Inside a robot joint, leads rise from plugs on a round circuit board, cross over it and dive into a tube on the joint's axis. This part carries them across and keeps them off the components.

Positions are from the joint's axis.
- Supports: four M3 standoffs, hexagons 5.5 mm across flats, at 48 mm radius and 45°, 135°, 225° and 315°. Their mates screw in from the other side and clamp the part.
- Plugs stand from 32.5 mm outward and rise to the level of this part. They must be reachable with it in place.
- Centre: a standard rubber grommet for a 10 mm hole in 1 mm sheet protects the leads.
- Load: only the leads, and a mechanic's fingers.
- Dry and closed in, warmed by the motor.
- 9,000 a year, three in each arm.

A flat piece is enough: the standoffs set its height and the load is a few leads. At 9,000 a year one compound die blanks and pierces it in a single stroke, and tumbling takes off the burr that could cut insulation. 5052-H32 sheet is stiff, light and needs no coating in a dry housing. The grommet sets its thickness at 1 mm.

The middle is a disc of 60 mm diameter. It stops 2.5 mm short of the nearest plug, so all plugs can be pulled with the plate in place.

Four arms, 7 mm wide, run out to the standoffs at 48 mm. Their round ends of 3.5 mm radius cover the hexagon's corners, which reach 3.2 mm. Holes of 3.4 mm clear the M3 studs and leave 1.8 mm of metal each side. Where arms meet disc, 2 mm fillets keep the die free of sharp corners.

CAD program (build123d, mm):

```python
"""Large cover plate."""

import math
from dataclasses import dataclass
from build123d import *

CLEAR = {2.5: 2.9, 3: 3.4, 4: 4.5, 6: 6.6, 8: 8.5}


@dataclass(frozen=True)
class Seam:
    """A spigot in a bore, with a ring of radial screws under a rubber band."""

    name: str
    r: float  # outside
    bore: float  # radius, H7
    seat: float  # length under the band
    screw: int
    length: int
    count: int


LARGE_SEAM = Seam("Large", 57.5, 52, 10, 4, 16, 10)
SEAM_GAP = 1.5  # from a seam's face to the housing that turns on it
GLIDE = (1.9, 2.1, 0.8, 1.5)  # seal of a turning seam: its groove above the face, the groove's width, the PTFE ring's wall, the cord of the O-ring under it
SQUEEZE = 0.2


@dataclass(eq=False)
class Size:
    """One size of joint. Its axis is z, with the cap up."""

    name: str
    seam: Seam
    r: float  # barrel
    out: float  # down to the output seam
    blend: float  # of the port into the barrel
    rim: float  # height of the sloping rim on the axis
    crown: tuple  # height of the cap: far side, port side
    shoulder: tuple  # rounding of the cap: width, height on the far side, height on the port side
    post_r: float
    posts: tuple  # angles of the standoffs and cap screws
    window: tuple  # cable way from the port: width, bottom, top
    plate: float  # output flange above its seam
    screw: int  # thread of the gear's screws
    gear: tuple
    teeth_r: float
    spline: tuple
    hat: float  # thickness of the flexspline's flange
    pilot_r: float
    roller: float  # half diagonal
    gear_screws: tuple  # radius, count, length
    flange_screws: tuple  # radius, count, length
    web: float
    bearing: tuple  # bore radius, outer radius, width
    seal: tuple  # in the web
    nose_r: float  # the shaft under the wave generator
    nose_seal: tuple  # in the output flange
    shaft_bore: float
    tube: tuple  # cable tube: bore radius, outer radius
    stator: tuple
    stator_bore: float
    stator_rim: float
    rotor_lift: float  # of the magnets above the front bearing
    winding: float  # height of the end windings
    rotor_bore: float
    phase_wire: float
    amps: float  # the motor's rated current
    star: tuple  # root radius, thickness
    arm: tuple  # width of the star's arms at root and tip
    clutch: tuple  # radii of the shaft and of the clutch washer
    clutch_nut: tuple  # height, pitch, travel each way for setting
    nose_clip: tuple  # DIN 471, under the wave generator: groove radius, thickness, width, height of the lugs
    clutch_spring: tuple  # working height, strip, waves, turns, free height, newtons
    preload_spring: tuple
    pin_r: float  # where the brake pin stands
    solenoid: tuple  # radius, thread of its nose, diameter of its pin
    shield: tuple  # height of the pilot, thickness of the plate
    tracks: tuple  # outer radii of the output and motor encoder rings
    steady: tuple  # bearing of the cable tube beside its encoder ring: bore radius, outer radius, width
    nut_r: float  # the ring nut that clamps both
    plug_x: float  # the row of plugs on the board
    torque: tuple  # N m. Rated: the motor at 70 % efficiency, or what the gear bears; peak: the controller's limit

    def __post_init__(self):
        """Heights along the axis, from the output up."""
        self.mouth = SEAM_GAP - self.out
        self.cavity = self.gear[0] + 0.5
        self.glide_z = GLIDE[0] - self.out
        self.glide_root = self.cavity - GLIDE[2] - GLIDE[3] * (1 - SQUEEZE)
        self.gear_base = self.plate - self.out
        self.nose_clip_z = self.gear_base + 0.8 - COUPLING_END_PLAY
        self.grease_seal = math.ceil(2 * self.teeth_r) / 2 + 0.5
        self.gear_seat = self.gear_base + self.gear[1]
        self.floor = self.gear_seat + self.web
        self.seal_z = self.gear_seat + PILOT_DEPTH
        self.front_z = self.seal_z + self.seal[1] + 1
        self.rotor_z = self.front_z + self.bearing[2] + self.rotor_lift
        self.stator_z = self.rotor_z + MAGNET_OVER
        self.stator_top = self.stator_z + self.stator[1]
        self.rotor_top = self.stator_top + MAGNET_OVER
        self.star_z = self.stator_top + self.winding + 1
        self.star_top = self.star_z + self.star[1]
        self.washer_z = self.star_top + LINING
        self.nut_z = self.washer_z + CLUTCH_WASHER + self.clutch_spring[0]
        self.rear_z = self.nut_z + self.clutch_nut[0] + self.clutch_nut[2] + NUT_GAP
        self.deck = self.rear_z + self.shield[0]
        self.shield_top = self.deck + self.shield[1]
        self.board_z = self.shield_top + LONG_STANDOFF[0]
        self.track_z = self.board_z - READER[2] - READER_GAP
        self.shaft_end = self.track_z - RING_THICK - 0.5
        self.encoder_z = self.shaft_end - RING_HUB
        self.ring_bore = self.bearing[0] - 0.1
        self.steady_z = self.encoder_z - self.steady[2]
        self.cover_z = self.board_z + BOARD + STANDOFF[0]
        self.cap_seat = self.cover_z + COVER_PLATE + SHORT_STANDOFF[0]
        self.board_r = self.r - WALL - 1.5
        self.flat = self.r - 10  # shield and board leave a cable way on the port side
        self.riser = self.r - 6.5


WALL = 3
PILOT_DEPTH = 1.5
MAGNET_OVER = 2
COUPLING_END_PLAY = 0.15  # of Oldham ring and wave generator, between the shaft's shoulder and the circlip
CLUTCH_WASHER, LINING = 0.5, 0.5
NUT_GAP = 0.3
RING_THICK, RING_HUB = 2, 3.7
READER, READER_GAP = (3.6, 7, 1.6), 0.8
BOARD = 1.6
COVER_PLATE, COVER_HOLE, COVER_ARM = 1, 10, 7
SHORT_STANDOFF, STANDOFF, LONG_STANDOFF = (6, 5, 4.6), (8, 5, 6), (12, 10, 6)  # M3: body, stud, inner thread
LARGE = Size(
    "Large", LARGE_SEAM, r=58, out=63.5, blend=4, rim=36.5, crown=(62.5, 67.5), shoulder=(9, 7, 3.5), post_r=48, posts=(45, 135, 225, 315), window=(44, -10, 30),
    plate=5.5, screw=4, gear=(55, 34), teeth_r=31.75, spline=(42.5, 10), hat=3.5, pilot_r=45, roller=3.5, gear_screws=(51, 12, 30), flange_screws=(38.5, 10, 25),
    web=7, bearing=(15, 21, 7), seal=(20, 4), nose_r=13, nose_seal=(17, 4), shaft_bore=10.5, tube=(7, 9.5),
    stator=(42.5, 17), stator_bore=31.5, stator_rim=2.2, rotor_lift=-1.5, winding=5.5, rotor_bore=25.5, phase_wire=2, amps=13.3,
    star=(22.5, 1.5), arm=(6, 2.6), clutch=(17.5, 22.5), clutch_nut=(2.5, 0.75, 0.8), nose_clip=(12.45, 1.2, 3.1, 4.5), clutch_spring=(3, 0.55, 3, 2, 7, 125), preload_spring=(2, 0.5, 5, 1, 2.6, 150),
    pin_r=34, solenoid=(7, 10, 5), shield=(3.5, 4.5), tracks=(15, 24), steady=(8.5, 11.5, 4), nut_r=11, plug_x=35, torque=(127, 150))


def posts(size, z=0):
    return [Rot(0, 0, angle) * Pos(size.post_r, 0, z) for angle in size.posts]


size = LARGE

with BuildPart() as plate:
    with BuildSketch() as flat:
        Circle(size.plug_x - 5)
        with Locations(*[Rot(0, 0, angle) * Pos(size.post_r / 2, 0) for angle in size.posts]):
            Rectangle(size.post_r, COVER_ARM)
        with Locations(*posts(size)):
            Circle(COVER_ARM / 2)
        fillet(flat.vertices().filter_by(lambda v: math.hypot(v.X, v.Y) < size.plug_x and abs(v.Y) > 1), 2)
        Circle(COVER_HOLE / 2, mode=Mode.SUBTRACT)
        with Locations(*posts(size)):
            Circle(CLEAR[3] / 2, mode=Mode.SUBTRACT)
    extrude(amount=COVER_PLATE)

result = plate.part
```
